Each wheel of a skid-steered rover turns on a short axle with two bearings. This part holds the bearings and carries the wheel's load to the chassis.

Distances run outward from its mounting face:
- Bearing 25 x 42 x 9 at 4 to 13 mm and bearing 20 x 42 x 12 at 40 to 52 mm, with a loose sleeve between their outer rings. Both must be held endways.
- Shaft seal 25 x 35 x 7, starting at 54.5 mm.
- The mounting face meets a 62 mm square flange with a recess 53 mm in diameter and 2 mm deep. Four M6 screws on a 72 mm circle pass through both into the chassis.
- The axle also fits a gearbox shaft, so the housing must be free to settle sideways by a few hundredths.
- A rotating bell of 56 mm bore surrounds the outer end from 46 mm on; its floor is at 64 mm.
- Loads: 1.7 kN at the outer bearing and 1.4 kN the opposite way at the inner one.
- Mud and spray; 40 a year.

Both bearings have the same outside diameter, so one straight 42 H7 bore can take them and the sleeve. It is turned in one chucking, which keeps the seats in line. I turn the housing from 6061-T6 bar, mill the flange square and anodise it.

The bore ends in a shoulder at 52 mm, which stops the outer bearing. A circlip groove, 44.5 mm in diameter, closes the stack behind the inner one. Beyond the shoulder, a 35 mm seat takes the seal.

The barrel is 52 mm in diameter and 62 mm long, so it clears the bell by 2 mm at the side and at the end. Its wall is 5 mm. At the flange, 1.7 kN on a 38 mm lever bends it at 8 MPa.

The spigot is 52.85 mm, 0.15 mm under its recess, so the axle can find the gearbox shaft before the screws are tightened. A 1.15 mm deep groove in the mounting face squeezes a 1.5 mm O-ring by 23 %.

The model, in FreeCAD:

```python
"""Bearing housing, with its mounting face on z = 0. BEARING_AT, SPACER_AT and SEAL_AT run from the chassis, 5 mm behind that face."""

import math
import FreeCAD as App
import Part
from FreeCAD import Vector

SPIGOT_D = 55
FLANGE_W = 62
FLANGE_R = 6
FLANGE_PCD = 72
MOTOR_FLANGE_T = 5
RECESS_D = 53
GROOVE_W = 2.5
GROOVE_H = 1.15
HOUSING_D, HOUSING_L, HOUSING_FLANGE_T, HOUSING_SPIGOT_H, HOUSING_PLAY, HOUSING_LIP_D = 52, 62, 8, 1.8, 0.15, 32
BEARING_D = 42
BEARING_W = 12
BEARING_AT = (9, 45)
CLIP_D = 44.5
CLIP_SLOT = 1.85
CLIP_FLOAT = 0.1
SEAL_D = 35
SEAL_AT = 59.5
SPACER_AT = BEARING_AT[1] + BEARING_W
CHAMFER = 0.5
CLEAR = {3: 3.4, 4: 4.5, 5: 5.5, 6: 6.6, 8: 9}


def polar(r, angle):
    return r * math.cos(math.radians(angle)), r * math.sin(math.radians(angle))


def ring_of(r, count, start=0):
    return [polar(r, start + 360 * k / count) for k in range(count)]


FLANGE_SCREWS = ring_of(FLANGE_PCD / 2, 4, 45)
CLIP_FROM = BEARING_AT[0] - MOTOR_FLANGE_T - CLIP_FLOAT - CLIP_SLOT
HOUSING_SHOULDER, HOUSING_SEAL = SPACER_AT - MOTOR_FLANGE_T, SEAL_AT - MOTOR_FLANGE_T

spigot = (RECESS_D - HOUSING_PLAY) / 2  # the play lets the axle settle on the gearbox shaft
flange = Part.makeBox(FLANGE_W, FLANGE_W, HOUSING_FLANGE_T, Vector(-FLANGE_W / 2, -FLANGE_W / 2, 0))
flange = flange.makeFillet(FLANGE_R, [e for e in flange.Edges if abs(e.CenterOfMass.z - HOUSING_FLANGE_T / 2) < 1e-3])
housing = flange.multiFuse([
    Part.makeCylinder(HOUSING_D / 2, HOUSING_L),
    Part.makeCylinder(spigot, HOUSING_SPIGOT_H, Vector(0, 0, -HOUSING_SPIGOT_H)),
]).removeSplitter()
housing = housing.makeChamfer(1, [e for e in housing.Edges if abs(e.CenterOfMass.z - HOUSING_L) < 1e-3])
housing = housing.makeChamfer(0.3, [e for e in housing.Edges if abs(e.CenterOfMass.z + HOUSING_SPIGOT_H) < 1e-3])

# O-ring groove
groove = Part.makeCylinder(SPIGOT_D / 2 + GROOVE_W, GROOVE_H).cut(Part.makeCylinder(SPIGOT_D / 2, GROOVE_H))
housing = housing.cut(groove)

# H7 for a 6905 and a 6004
bottom = Vector(0, 0, -HOUSING_SPIGOT_H)
housing = housing.cut(Part.makeCylinder(BEARING_D / 2, HOUSING_SHOULDER + HOUSING_SPIGOT_H, bottom))
housing = housing.cut(Part.makeCone(BEARING_D / 2 + CHAMFER, BEARING_D / 2, CHAMFER, bottom))
housing = housing.cut(Part.makeCylinder(CLIP_D / 2, CLIP_SLOT, Vector(0, 0, CLIP_FROM)))

# H8 for the lip seal
housing = housing.cut(Part.makeCylinder(SEAL_D / 2, HOUSING_L - HOUSING_SEAL, Vector(0, 0, HOUSING_SEAL)))
housing = housing.cut(Part.makeCone(SEAL_D / 2, SEAL_D / 2 + CHAMFER, CHAMFER, Vector(0, 0, HOUSING_L - CHAMFER)))
housing = housing.cut(Part.makeCylinder(HOUSING_LIP_D / 2, HOUSING_L))
for x, y in FLANGE_SCREWS:
    housing = housing.cut(Part.makeCylinder(CLEAR[6] / 2, HOUSING_FLANGE_T + 2, Vector(x, y, -1)))

result = housing.removeSplitter()
Part.show(result)
```
